Under each motor of a drone is a round housing, open at the bottom, for the motor's speed controller. Design the piece that closes it and carries the controller.

- The housing's rim is flat and 72 mm across. It has four M3 threads 31.5 mm from the centre, at 45° to the arm.
- The controller has a flat metal base, 44 × 32 mm with its long side along the arm. It has two M3 threads, each 17 mm from the centre along the arm.
- It gives off about 10 W in loaded hover, and this piece is its main way out for heat.
- The propeller above blows air past the housing.
- Screws go in from below, with heads 5.7 mm across.
- For service it comes down together with the controller.
- Dust and showers; 900 a year.

Heat decides this piece. The controller needs flat metal against its base and as much surface as possible in the air below, so I mill it from 6061 plate.

It is a disc 72 mm across and 2.5 mm thick, with its inner face machined flat. Underneath stand six fins, each 50 mm long, 3 mm high and 2 mm thick. Their sides add 6 × 2 × 50 × 3 = 1,800 mm² to the disc's 4,070 mm², or 44 %.

The screws set where the fins can go. The inner pair stands 4.5 mm either side of the middle, which just passes the heads of the controller's screws. The outer pair, at 16.5 mm, stays inside the four rim screws.

All six holes are 3.4 mm clearance holes, so the threads stay in the housing and the controller. The temperature in a loaded hover on a hot day still has to be measured.

CAD program (CadQuery, mm):

```python
"""Pod cover. Closes the bay from below and cools the speed controller; fins toward -z."""

import math
import cadquery as cq

M3_CLEAR = 3.4
POD_D = 72
POD_SCREW_R = 31.5
LID_T, FIN_HIGH, FIN_W, FIN_LONG, FIN_Y = 2.5, 3, 2, 50, (4.5, 10.5, 16.5)
ESC_SCREW_X = 17


def polar(r, angle):
    return r * math.cos(math.radians(angle)), r * math.sin(math.radians(angle))


POD_HOLES = [polar(POD_SCREW_R, 45 + 90 * k) for k in range(4)]
ESC_HOLES = [(side * ESC_SCREW_X, 0) for side in (1, -1)]

fins = (
    cq.Workplane("XY", origin=(0, 0, -LID_T))
    .pushPoints([(0, side * y) for y in FIN_Y for side in (1, -1)])
    .rect(FIN_LONG, FIN_W)
    .extrude(-FIN_HIGH)
)

lid = (
    cq.Workplane("XY")
    .circle(POD_D / 2)
    .extrude(-LID_T)
    .union(fins)
    .pushPoints(POD_HOLES + ESC_HOLES)
    .hole(M3_CLEAR)
)

result = lid
```
